A countertop gas hob stands on four of these on a kitchen worktop.
- The hob's floor is steel sheet 0.6 mm thick, with an 8 mm round hole for each foot. Its underside lies 6.5 mm above the worktop.
- Worst load on one foot: 220 N, with full pans on a slightly uneven worktop and someone leaning on a knob.
- It must not slide or mark the worktop, and must stay on when the hob is lifted.
- Warm, greasy, wiped with detergent.
- It is fitted by hand from below, without tools.
- 200,000 a year.

Grip, warmth, grease and detergent point to silicone rubber, moulded in one piece with its own fastening. EPDM would stand the warmth and the detergent, but cooking fat swells and softens it. A peg fills the 8 mm hole, and above the sheet a barb of 9.2 mm holds it. The peg tapers to 5.6 mm at its end, so a thumb can start it and push it through.

The body is 6.5 mm high and widens from 24 mm at the worktop to 26 mm under the sheet. A hollow 3.5 mm deep in its underside leaves a ring from 12 to 24 mm in diameter to stand on. That ring has 339 mm², so 220 N presses on the worktop with 0.65 MPa, which is light for rubber. The hollow also keeps the section under the peg from becoming one thick lump that cures slowly.

CAD program (CadQuery, mm):

```python
"""Foot."""

import cadquery as cq

SHEET = 0.6
TROUGH_Z = 6.5
FOOT_D = 26
FOOT_HOLE = 8

r, peg, h, barb = FOOT_D / 2, FOOT_HOLE / 2, TROUGH_Z, TROUGH_Z + SHEET

result = (
    cq.Workplane("XZ")
    .polyline([
        (r - 7, 0),
        (r - 1, 0),
        (r, h),
        (peg, h),
        (peg, barb),
        (peg + 0.6, barb),
        (peg + 0.6, barb + 0.8),
        (peg - 1.2, h + 5),
        (0, h + 5),
        (0, h - 3),
        (r - 8, h - 3),
    ])
    .close()
    .revolve(360, (0, 0, 0), (0, 1, 0))
)
```
